We need the seat board of a steel bar stool that carries a robot torso instead of a person. Take the middle of the seat as datum, x to the right and y forward.

The board drops into a rim 296 mm square inside, with 23 mm corner radii. It lies on a steel plate with a 176 mm square window, and the rim stands 12 mm above that plate. The torso's base, 226 mm square, must rest at least 2 mm above the rim. Four M6 bolts at (±98, ±98) pass through base, board and plate.

Under the base, four screw heads, 8 mm wide and 3.5 high, stick out at (±30, -3) and (±30, 47). A cable gland, 22 mm over its corners, hangs 25 mm down at (-70, -70).

The torso weighs 7 kg and can tip the base with 14 N m. Indoor use; five boards a year.

The board spreads the base's load over the steel plate and makes room for what hangs under the base. Plywood suits this: it is stiff in both directions, and a router cuts the outline, holes and pockets from one sheet. Varnish keeps it clean.

At 15 mm thick it stands 3 mm above the rim. The outline is 294 mm square with 22 mm corners, which leaves 1 mm all round for dropping it in.

The tipping load puts about 14 / 0.196 = 71 N on a pair of bolts, which is light for wood clamped between two plates. The bolt holes are 6.6 mm.

The four screw heads get pockets 9 mm wide and 5 mm deep in the top face, so the base lies flat and 10 mm of wood remains below. The gland gets a 24 mm hole right through, about 1 mm clear of its corners.

The part in FreeCAD (millimetres):

```python
"""Seat."""

import FreeCAD as App
import Part
from FreeCAD import Vector

CLEAR = {2: 2.3, 2.2: 2.5, 2.9: 3.2, 3: 3.4, 3.5: 3.9, 4: 4.5, 4.2: 4.6, 6: 6.6, 8: 8.4}
HEAD_ROOM = {2: 4.4, 2.2: 4.6, 2.9: 6.2, 3: 6.2, 3.5: 7.4, 4: 7.6, 4.2: 9, 6: 11}
SEAT_W = 300
SEAT_R = 25
APRON_T = 2
WOOD_T = 15
BASE_BOLT = 98
GLAND_AT = (-70, -70)
GLAND_HOLE = 24
HEAD_POCKET = 5
CHEST_Y = 32
PEDESTAL_SCREWS = [(x, y) for x in (-30, 30) for y in (-35, 15)]


def bore(shape, d, a, b, *spots):
    return shape.cut([Part.makeCylinder(d / 2, b - a, Vector(x, y, a)) for x, y in spots])


BASE_BOLTS = [(x * BASE_BOLT, y * BASE_BOLT) for x in (-1, 1) for y in (-1, 1)]
UNDER_PEDESTAL = [(x, y + CHEST_Y) for x, y in PEDESTAL_SCREWS]


def seat_shape(inset):
    half = SEAT_W / 2 - inset
    board = Part.makeBox(2 * half, 2 * half, WOOD_T, Vector(-half, -half, 0))
    corners = [e for e in board.Edges if abs(e.BoundBox.ZLength - WOOD_T) < 0.01]
    return board.makeFillet(SEAT_R - inset, corners)


def make_seat():
    board = seat_shape(APRON_T + 1)
    board = bore(board, CLEAR[6], 0, WOOD_T, *BASE_BOLTS)
    board = bore(board, GLAND_HOLE, 0, WOOD_T, GLAND_AT)
    board = bore(board, HEAD_ROOM[4.2], WOOD_T - HEAD_POCKET, WOOD_T, *UNDER_PEDESTAL)
    return board


result = make_seat()
Part.show(result)
```
